This is a drum pedal's main structure: it stands on the base plate, holds the drum's hoop and carries the beater shaft. Datum: floor under the shaft; x left, y toward the player, z up, in mm.

- Plate top: z 6.5. M5 screws come up through it at x ±42, y −6 and x ±44, y 20.
- Shaft: z 177; bearings 22 × 7 at x −68 to −61 and 19 × 6 at x 16 to 22. Chain pull 300 N at x 0.
- Later second shaft: from x 42 leftward, 22 mm bearings. Until then a plug closes that end, 21.9 mm across at x 70.5 and tapering 1° a side, held by an M3 set screw from above at x 56.
- Hoop: 580 across, underside z 13.5, rear edge y −34.
- Clamp jaw: 34 wide, on a 6 mm pin at y −20, z 25.5, pulling up 4.8 kN. Its screw presses down 1.3 kN at y 34, z 11.5. Its 6 mm opening spring stands at y −27, z 13.
- Spring bracket: against x −69, z 33 to 54, pulling up 60 N. Two M4 screws hold it at y 0, z 38.5 and 47.5, and its cheeks straddle a pad 10 wide.
- M6 spurs: x ±58, y 20.

20,000 a year.

At 20,000 a year one A380 die casting replaces a bolted structure and keeps both bearings in one piece. It is powder coated with the seats masked.

Two posts, hollowed from behind, rise from a ribbed, hollow base. A 7 mm arm from the left post holds the middle housing, which leaves the left one free. That bore tapers from 22.2 to 21.2 mm, so a 22 mm seat can be cut further in.

The right seat is 22 mm with a 20 mm shoulder, and the middle seat is 19 mm, so one clamping bores both from the right. A circlip groove holds the right bearing.

Two lugs take the clamp's 4.8 kN, of which 3.5 kN passes into the hoop's feet. An R4.5 blend and a web inside each foot strengthen that corner, and 7 mm ribs stand beneath. A tray behind the lugs takes the screw's thrust.

Four tapped holes underneath take screws through the plate.

The part in build123d (millimetres):

```python
"""Frame."""

from math import cos, radians, sin, tan
from build123d import *

WALL, DRAFT, CORE_DRAFT, ROOT_R = 3.5, 2, 3, 1  # die castings
COARSE = {3: 0.5, 4: 0.7, 5: 0.8, 6: 1}  # pitches of metric threads
FIT = 0.01
UP = (Align.CENTER, Align.CENTER, Align.MIN)
PAD_T, PLATE_T = 4, 2.5
DECK = PAD_T + PLATE_T
FRAME_SCREWS = [(42, -6), (44, 20)]
SPUR_AT = (58, 20)
AXIS_Z = 177
BASE_PLAN, FOOT_BLEND = [(20, -31), (25, -36), (44, -36), (45.5, -26.5), (67.5, -15), (68.5, 0), (67, 28), (36, 28), (30, 13)], 12
BASE_TOP, FLOOR_TOP, WING_TOP = 25, 17, 15
BASE_SIDE = [(-37, 0), (30, 0), (30, WING_TOP - 0.3), (13, WING_TOP), (9, BASE_TOP - 0.3), (0, BASE_TOP), (-13, BASE_TOP - 0.3), (-37, 11)]
FOOT_PLAN, FOOT_RAMP = [(22, -14), (24, -49), (44, -49), (45.5, -14)], 20  # behind the hoop the feet rise to the base
BASE_RIBS, HOLLOW_FRONT = [(22, 7), (FRAME_SCREWS[0][0], 5)], -23  # x and width of the ribs that carry the feet
FOOT_POCKET = (34.5, -36, 8, 18)  # middle and size
LUG_CORE_AT, LUG_CORE = (22, -28), (4, 3)  # cored under each lug's root: diameter and depth
HOOP_R, HOOP_Z, HOOP_Y = 290, 13.5, -34  # hoop of a 22 inch bass drum: outer radius, lowest line, edge
LUG_X, LUG_TOP, LUG_FRONT, LUG_REAR, CHANNEL_X = 25, 33, -30, 9, 17.3
LUG_EDGE, LUG_BLEND, WEB_PLAN = 2, 4.5, [(16, BASE_PLAN[0][1]), (25, -40)]  # blends and webs between lugs and feet
TRAY_X, TRAY_END, ANVIL_Z = 23.5, 46, 11.5  # tray under the jaw's tail
POST_IN, POST_OUT, POST_FOOT, POST_KNEE, POST_DEPTH, POST_TAPER, POST_WALL = 52, 63, 44, 100, 12, 10, 3.5
MOUNT_X, MOUNT_W, MOUNT_TOP = 69, 10, 54
MOUNT_SCREWS, MOUNT_POCKET = (38.5, 47.5), 6
HOUSING_D, HOUSING_IN, HOUSING_OUT = 29, 42, 70.5
MIDDLE_IN, MIDDLE_OUT = 14, 25
ARM_T, ARM_ROOT, ARM_TOP = 7, 132, 160
BEARING_D = 22
BEARING_W = 7
SHOULDER_D = 20
MIDDLE_D = 19
MIDDLE_SHOULDER_D = 17
CLIP_X, CLIP_GROOVE, CLIP_W = 1.4 - HOUSING_OUT, 23, 1.1  # groove for circlip DIN 472 22 x 1
RIGHT_SEAT, MIDDLE_SEAT, LEAD_IN = CLIP_X + CLIP_W + BEARING_W, MIDDLE_OUT - 3, 0.3  # x of the shoulders
SEAT_D, MIDDLE_SEAT_D = BEARING_D + FIT, MIDDLE_D - FIT  # H7 and N7
PLUG_BORE = 22.2
PLUG_TAPER = 1
PLUG_SCREW_X = 56
JAW_PIVOT = (-20, 25.5)
PIN_D = 6
WING_Y = 34
OPENER_Y = -27
OPENER_SEAT = 13
OPENER_D = 6


def mirrored(half):
    return [*half, *((-x, y) for x, y in reversed(half))]


def pairs(*points):
    return [(side * x, y) for x, y in points for side in (-1, 1)]


def polar(r, angle):
    return Vector(r * cos(radians(angle)), r * sin(radians(angle)))


def corners(sketch, points):
    """The sketch's corners at these points, on both sides."""
    return [sketch.vertices().sort_by_distance((*p, 0))[0] for p in pairs(*points)]


def pin_cone(d, depth, draft=CORE_DRAFT):
    """Radii and length of a drafted core pin or boss."""
    return d / 2, d / 2 - depth * sin(radians(draft)), depth


def tapped(at, along, d, depth):
    pitch = COARSE[d]
    return {"at": at, "along": along, "d": round(d - pitch, 1), "depth": depth + 2 * pitch, "tap": d, "tap_depth": depth}


def drilled(at, along, d, depth):
    return {"at": at, "along": along, "d": d, "depth": depth}


def cutters(holes):
    """What the drill, tap and reamer take away."""
    solids = []
    for hole in holes:
        r, depth = hole["d"] / 2, hole["depth"]
        wide, reach = hole.get("tap", hole.get("ream", hole["d"])) / 2, hole.get("tap_depth", depth - 0.5)
        with BuildPart() as cutter:
            with BuildSketch(Plane.XZ):
                Polygon((0, 0), (wide, 0), (wide, reach), (r, reach + 0.01), (r, depth), (0, depth + 0.6 * r), align=None)
            revolve(axis=Axis.Z)
        solids.append(Plane(hole["at"], z_dir=hole["along"]).location * cutter.part)
    return solids


FRAME_BORES = [  # from x, to x, and the diameter at each
    (-HOUSING_OUT, LEAD_IN - HOUSING_OUT, SEAT_D + 2 * LEAD_IN, SEAT_D), (CLIP_X, CLIP_X + CLIP_W, CLIP_GROOVE, CLIP_GROOVE),
    (-HOUSING_OUT, RIGHT_SEAT, SEAT_D, SEAT_D), (RIGHT_SEAT, -HOUSING_IN, SHOULDER_D, SHOULDER_D),
    (MIDDLE_IN, MIDDLE_IN + LEAD_IN, MIDDLE_SEAT_D + 2 * LEAD_IN, MIDDLE_SEAT_D), (MIDDLE_IN, MIDDLE_SEAT, MIDDLE_SEAT_D, MIDDLE_SEAT_D), (MIDDLE_SEAT, MIDDLE_OUT, MIDDLE_SHOULDER_D, MIDDLE_SHOULDER_D),
    (HOUSING_IN, HOUSING_OUT, 2 * pin_cone(PLUG_BORE, HOUSING_OUT - HOUSING_IN, PLUG_TAPER)[1], PLUG_BORE),
]
FRAME_HOLES = [
    *(tapped((*at, DECK), (0, 0, 1), 5, 13) for at in pairs(*FRAME_SCREWS)),
    *(tapped((*at, DECK), (0, 0, 1), 6, 11) for at in pairs(SPUR_AT)),
    *(tapped((-MOUNT_X, 0, z), (1, 0, 0), 4, 11.5) for z in MOUNT_SCREWS),
    tapped((PLUG_SCREW_X, 0, AXIS_Z + HOUSING_D / 2), (0, 0, -1), 3, 6),
    drilled((-LUG_X - 1, *JAW_PIVOT), (1, 0, 0), PIN_D, 2 * LUG_X + 3),
    drilled((0, OPENER_Y, FLOOR_TOP), (0, 0, -1), OPENER_D + 0.5, FLOOR_TOP - OPENER_SEAT),
]


def round_hoop(section, lowest, radius):
    """A side outline swung about the drum's axis, which lies one radius above the height lowest."""
    axis = Axis((0, 0, lowest + radius), (0, 1, 0))
    return Solid.revolve(section.face().rotate(axis, -15), 30, axis)


def hoop_seat():
    """The room above the feet, level under the hoop."""
    with BuildSketch(Plane.YZ) as seat:
        knee, front = Vector(HOOP_Y + FOOT_BLEND * tan(radians(FOOT_RAMP / 2)), HOOP_Z), FOOT_PLAN[1][1] - 1
        Polygon((front, HOOP_Z), knee, knee + polar(40, FOOT_RAMP), (front, LUG_TOP), align=None)
        fillet(seat.vertices().sort_by_distance(knee)[0], FOOT_BLEND)
    return round_hoop(seat.sketch, HOOP_Z, HOOP_R)


def frame_base():
    """The cross member with its wings, and the two feet that the hoop lies on."""
    with BuildPart() as base:
        with BuildSketch(Plane.XY.offset(DECK)) as plan:
            Polygon(*mirrored(BASE_PLAN), align=None)
            fillet(corners(plan, BASE_PLAN[3:4]), FOOT_BLEND)
            fillet(corners(plan, BASE_PLAN[:3] + BASE_PLAN[4:5] + BASE_PLAN[6:7]), 3)
            fillet(corners(plan, BASE_PLAN[7:]), 5)
        extrude(amount=BASE_TOP - DECK + 1, taper=CORE_DRAFT)
        with BuildSketch(Plane.YZ) as side:
            Polygon(*BASE_SIDE, align=None)
            fillet([side.vertices().sort_by_distance((*BASE_SIDE[k], 0))[0] for k in (3, 4, 6)], 3)
        extrude(amount=HOUSING_OUT, both=True, mode=Mode.INTERSECT)
        fillet(base.faces().filter_by(lambda f: 0.03 < f.normal_at().Z < 0.07).edges() & base.faces().filter_by(lambda f: f.normal_at().Z > 0.2).edges(), 1.5)
        with BuildPart() as feet:
            with BuildSketch(Plane.XY.offset(DECK)) as plan:
                Polygon(*FOOT_PLAN, align=None)
                fillet(plan.vertices(), 3)
            extrude(amount=BASE_TOP - DECK, taper=CORE_DRAFT)
            add(hoop_seat(), mode=Mode.SUBTRACT)
            fillet(feet.faces().filter_by(lambda f: 0.03 < f.normal_at().Z < 0.07).edges() & feet.faces().filter_by(lambda f: f.normal_at().Z > 0.2).edges(), 1.2)
            mirror(about=Plane.YZ)
    return base.part


def frame_hollow():
    with BuildPart() as hollow:  # the room under the base
        with BuildSketch(Plane.XY.offset(DECK)):
            Polygon(*mirrored(BASE_PLAN[3:]), align=None)
            offset(amount=-WALL, kind=Kind.INTERSECTION)
            with Locations((0, HOLLOW_FRONT)):
                Rectangle(200, SPUR_AT[1] - 6 - HOLLOW_FRONT, align=(Align.CENTER, Align.MIN), mode=Mode.INTERSECT)
            for x, width in BASE_RIBS:
                with Locations(*pairs((x, 0))):
                    Rectangle(width, 100, mode=Mode.SUBTRACT)
        extrude(amount=BASE_TOP - DECK - WALL + 1, taper=CORE_DRAFT)
        with BuildSketch(Plane.YZ):
            Polygon(*BASE_SIDE, align=None)
            offset(amount=-WALL, kind=Kind.INTERSECTION)
        extrude(amount=HOUSING_OUT, both=True, mode=Mode.INTERSECT)
        with Locations((0, 0, FLOOR_TOP - WALL)):  # lower under the jaw's channel
            Box(2 * BASE_RIBS[0][0], 100, BASE_TOP, align=UP, mode=Mode.SUBTRACT)
        with Locations(*[(*at, BASE_TOP) for at in pairs(FRAME_SCREWS[0])]):  # screw bosses
            Cone(*pin_cone(11.5, BASE_TOP - DECK, DRAFT), rotation=(180, 0, 0), align=UP, mode=Mode.SUBTRACT)
        with BuildSketch(Plane.XY.offset(DECK)):  # in the feet
            with Locations(*pairs(FOOT_POCKET[:2])):
                RectangleRounded(*FOOT_POCKET[2:], 2)
        extrude(amount=HOOP_Z - DECK - 2.5, taper=CORE_DRAFT)
        with BuildPart() as cores:  # under the lugs
            with Locations(*[(*at, DECK) for at in pairs(LUG_CORE_AT)]):
                Cone(*pin_cone(*LUG_CORE), align=UP)
            fillet(cores.edges().group_by(Axis.Z)[-1], ROOT_R)
    return hollow.part


def housing(x0, x1, bore0=BEARING_D, bore1=BEARING_D):
    """A bearing housing on the shaft's axis, its ends coned for draft."""
    with BuildPart() as barrel:
        with BuildSketch(Plane.XY.offset(AXIS_Z)) as section:
            Polygon((x0, 0), (x1, 0), (x1, bore1 / 2), (x1 - 0.5, HOUSING_D / 2), (x0 + 0.5, HOUSING_D / 2), (x0, bore0 / 2), align=None)
            fillet(section.vertices().group_by(Axis.Y)[-1], 1.5)
        revolve(axis=Axis((0, 0, AXIS_Z), (1, 0, 0)))
    return barrel.part


def frame_post():
    """The left post, hollowed from behind, with its pad. Mirrored to the right, the pad takes the spring bracket."""
    with BuildPart() as post:
        with BuildSketch(Plane.XZ):
            Polygon((POST_FOOT, BASE_TOP - 2), (POST_OUT, BASE_TOP - 2), (POST_OUT, AXIS_Z), (POST_IN, AXIS_Z), (POST_IN, POST_KNEE), align=None)
        extrude(amount=POST_DEPTH / 2, both=True, taper=POST_TAPER)
        fillet([e for side in (0, -1) for e in post.edges().group_by(Axis.Y)[side] if e.length > 50], 1.5)
        with BuildSketch(Plane.YZ.offset(POST_OUT - POST_WALL)):
            Polygon((-MOUNT_W / 2, DECK), (MOUNT_W / 2, DECK), (MOUNT_W / 2, MOUNT_TOP - 0.5), (0, MOUNT_TOP), (-MOUNT_W / 2, MOUNT_TOP - 0.5), align=None)
        extrude(amount=MOUNT_X - POST_OUT + POST_WALL)
        with BuildPart(mode=Mode.SUBTRACT) as recess:
            with BuildSketch(Plane.XZ.offset(-POST_DEPTH / 2)) as mouth:
                inner, outer, top = POST_IN + POST_WALL, POST_OUT - POST_WALL, AXIS_Z - HOUSING_D / 2 + 1
                Polygon((POST_FOOT + POST_WALL + 1, BASE_TOP + 1), (outer, BASE_TOP + 1), (outer, top), (inner, top), (inner, POST_KNEE), align=None)
                fillet(mouth.vertices(), 1.8)
            extrude(amount=POST_DEPTH / 2 + 0.5, taper=CORE_DRAFT)
            fillet(recess.faces().sort_by(Axis.Y)[0].edges(), ROOT_R)
    return post.part


def frame_lugs():
    """The block of the jaw's lugs. Its root is blended into the feet, whose load it takes."""
    front, rear = WEB_PLAN[-1][1], FOOT_PLAN[0][1] + 2
    with BuildPart() as lugs:
        for depth in (-LUG_FRONT, -LUG_REAR):
            with BuildSketch(Plane.XZ):
                with Locations((0, HOOP_Z - 2)):
                    Rectangle(2 * LUG_X, LUG_TOP - HOOP_Z + 2, align=(Align.CENTER, Align.MIN))
            extrude(amount=depth, taper=1)
        fillet([e for e in lugs.edges().filter_by(Axis.X) if e.center().Z > LUG_TOP - 1 and abs(e.center().Y) > 1], 5.5)
        fillet(lugs.edges().filter_by(lambda e: abs(e.center().X) > 1 and e.center().Y < -1 and e.center().Z > HOOP_Z), LUG_EDGE)
        with BuildPart():  # flush with the feet
            with Locations((0, (front + rear) / 2, DECK)):
                Box(2 * (LUG_X + LUG_BLEND + 1), rear - front, BASE_TOP - DECK, align=UP)
            add(hoop_seat(), mode=Mode.SUBTRACT)
        fillet(lugs.edges(Select.NEW).filter_by(lambda e: e.center().Y < rear - 1), LUG_BLEND)
        with BuildSketch(Plane.XY.offset(DECK)):  # leaves a web inside each foot
            Polygon(*mirrored(WEB_PLAN), align=None)
        extrude(amount=FLOOR_TOP + LUG_BLEND - DECK, dir=(0, 0, 1), taper=-CORE_DRAFT, mode=Mode.SUBTRACT)
    return lugs.part


def frame_tray():
    """Carries the wing screw's thrust back to the jaw's lugs."""
    with BuildPart() as tray:
        with BuildSketch(Plane.YZ):
            Polygon((LUG_REAR - 2, DECK), (TRAY_END, DECK), (TRAY_END, ANVIL_Z + 2), (LUG_REAR - 2, BASE_TOP + 1), align=None)
        extrude(amount=TRAY_X + 1, both=True)
        with BuildSketch(Plane.XY.offset(DECK)) as plan:
            Polygon(*mirrored([(TRAY_X + 0.5, 0), (TRAY_X - 1, TRAY_END)]), align=None)
            fillet(plan.vertices().group_by(Axis.Y)[-1], 3)
        extrude(amount=BASE_TOP, mode=Mode.INTERSECT)
    return tray.part


cast = False

with BuildPart() as frame:
    add(frame_base())
    add(frame_lugs())
    add(frame_tray())
    for depth in (40, -BASE_PLAN[-1][1] - 1):  # channel between them
        with BuildSketch(Plane.XZ):
            with Locations((0, FLOOR_TOP)):
                Rectangle(2 * CHANNEL_X, LUG_TOP, align=(Align.CENTER, Align.MIN))
        extrude(amount=depth, taper=-1, mode=Mode.SUBTRACT)
    with BuildSketch(Plane.XZ.offset(-BASE_PLAN[-1][1])):  # it drops to the tray's floor
        with Locations((0, ANVIL_Z + (WING_Y - BASE_PLAN[-1][1]) * tan(radians(1)))):
            RectangleRounded(2 * CHANNEL_X + 1, LUG_TOP, ROOT_R, align=(Align.CENTER, Align.MIN))
    extrude(amount=-TRAY_END, taper=-1, mode=Mode.SUBTRACT)
    post = frame_post()
    add([post, post.mirror(Plane.YZ)])
    for side, top in ((-1, MOUNT_SCREWS[0] - 5), (1, MOUNT_TOP - 4)):  # pockets in the pads
        with BuildSketch(Plane.YZ.offset(side * MOUNT_X)):
            with Locations((0, (BASE_TOP + top) / 2)):
                SlotOverall(top - BASE_TOP, 4, rotation=90)
        extrude(amount=-side * MOUNT_POCKET, taper=CORE_DRAFT, mode=Mode.SUBTRACT)
    add(frame_hollow(), mode=Mode.SUBTRACT)
    with BuildSketch(Plane.XY.offset(DECK)):  # stop for the hoop and seat of the opening spring
        Polygon(*mirrored([(2.5, HOOP_Y), (5.5, OPENER_Y - 2), (6, OPENER_Y + 2)]), align=None)
    extrude(amount=FLOOR_TOP - DECK - 0.6, taper=CORE_DRAFT)
    with BuildSketch(Plane.XZ):  # arm to the middle housing
        Polygon((POST_IN + 2, ARM_ROOT), (POST_IN + 2, ARM_TOP), (MIDDLE_OUT - 2, ARM_TOP + 4), (MIDDLE_OUT - 2, ARM_TOP + 8), (MIDDLE_IN + 2, ARM_TOP + 8), (MIDDLE_IN + 2, ARM_TOP), (MIDDLE_OUT + 3, ARM_TOP - 5), align=None)
    extrude(amount=ARM_T / 2, both=True, taper=POST_TAPER)
    add([housing(-HOUSING_OUT, -HOUSING_IN, bore1=SHOULDER_D), housing(MIDDLE_IN, MIDDLE_OUT, bore1=SHOULDER_D), housing(HOUSING_IN, HOUSING_OUT)])
    if not cast:
        with BuildSketch(Plane.XY.offset(AXIS_Z)):
            for x0, x1, d0, d1 in FRAME_BORES:
                Polygon((x0, 0), (x1, 0), (x1, d1 / 2), (x0, d0 / 2), align=None)
        revolve(axis=Axis((0, 0, AXIS_Z), (1, 0, 0)), mode=Mode.SUBTRACT)
        add(cutters(FRAME_HOLES), mode=Mode.SUBTRACT)

result = frame.part
```
